Please design the foot that a welding positioner's column stands on. Datum is midway between its two locating pins, Y to the rear. The column above is a steel box: its front plate is 660 wide with its outer face at Y -197, its back plate's outer face is at +193, and its side walls' outer faces are at X ±300. Two 12 mm gussets at X ±185 reach 66 in front of the front plate.

Below lies an insulated base, 760 wide, that ends at Y 273. Eight M12 bolts hold the foot, at Y 229 on X ±100, ±200 and ±255, and at Y -234 on X ±145. Each wears an insulating collar, 16 in diameter with a 46 flange on top. Two 12 mm ceramic pins stand at (±252, 0). Neighbouring outer rear bolts may each see 13 kN of pull. The column must be able to be jacked off its pins. Its underside is the datum for later machining. 60 a year.

The bolts must stay outside the column, where a wrench reaches them, so the plate needs open margins. At 756 x 530 mm it leaves 72 mm behind the back wall, enough for a 46 mm collar flange with 13 mm on each side, and 68 mm in front, which also carries the gussets.

S235 welds to the column without trouble. I laser-cut it and face the underside to 18 mm after welding, since the seams will pull it. If two neighbouring bolts pull 13 kN each, 36 mm from the wall, over 127 mm of plate, bending is 26,000 x 36 / (127 x 18² / 6) = 136 MPa, under the 225 yield of S235 at this thickness.

Bolt holes are 16.5 mm for the collars and pin holes 12.2 mm. Two M12 threads in the rear corners take jacking screws. A 440 x 230 mm window in the middle, where nothing bears, saves 14 kg. The outer edges are broken 0.5 mm for hands and paint.

CAD program (build123d, mm):

```python
"""Column foot."""

from build123d import *

EDGE_BREAK = 0.5  # on the cut edges that a hand meets: ground on plate and tube before they are coated; small pieces are tumbled
COVER_R = 10
DOWEL_PLAY = 0.2
PAD_W = 756
PAD_L = 530
PAD_R = 8
PAD_WINDOW = (440, 230)  # saves weight in the middle, where nothing bears
COLUMN_FOOT_T = 18
REAR_BOLTS, FRONT_BOLTS = [(x, 229) for x in (-255, -200, -100, 100, 200, 255)], [(x, -234) for x in (-145, 145)]  # in the foot's open margins; the rear row takes the pull
COLUMN_BOLTS = REAR_BOLTS + FRONT_BOLTS
COLLAR_HOLE = 16.5
COLUMN_DOWELS = [(-252, 0), (252, 0)]
COLUMN_DOWEL_D = 12
JACK_HOLES, JACK_M = [(-358, 238), (358, 238)], 12


def holes(spots, d, z0, z1, face=Plane.XY):
    """Cuts round holes from z0 to z1 into the part in hand."""
    with Locations(*[face.location * Pos(x, y, (z0 + z1) / 2) for x, y in spots]):
        Cylinder(d / 2, abs(z1 - z0), mode=Mode.SUBTRACT)


def rims(piece, axis=Axis.Z, ends=(-1, 1), hollow=False):
    """The outlines of a piece's first (-1) and last (1) faces along an axis, and the mouth of a tube or ring, as (wire, end, inner)."""
    levels = piece.faces().filter_by(axis).group_by(axis)
    faces = [(face, end) for end in ends for face in levels[0 if end < 0 else -1]]
    return [(face.outer_wire(), end, False) for face, end in faces] + [(face.inner_wires().sort_by(SortBy.LENGTH)[-1], end, True) for face, end in faces if hollow]


def break_rims(part, axis=Axis.Z, across=(), **which):
    """Chamfers these rims of the part in hand, and its edges along X through the points across."""
    single = [part.edges().filter_by(Axis.X).sort_by_distance(point)[0] for point in across]
    chamfer([*[edge for wire, _, _ in rims(part, axis, **which) for edge in wire.edges()], *single], EDGE_BREAK)


def pad_outline(opened=True):
    with BuildSketch() as outline:
        RectangleRounded(PAD_W, PAD_L, PAD_R)
        if opened:
            RectangleRounded(*PAD_WINDOW, 2 * COVER_R, mode=Mode.SUBTRACT)
    return outline.sketch


dressed = True

with BuildPart() as foot:
    extrude(pad_outline(), amount=COLUMN_FOOT_T)
    holes(COLUMN_BOLTS, COLLAR_HOLE, 0, COLUMN_FOOT_T)
    holes(COLUMN_DOWELS, COLUMN_DOWEL_D + DOWEL_PLAY, 0, COLUMN_FOOT_T)
    holes(JACK_HOLES, JACK_M, 0, COLUMN_FOOT_T)
    if dressed:
        break_rims(foot)

result = foot.part
```
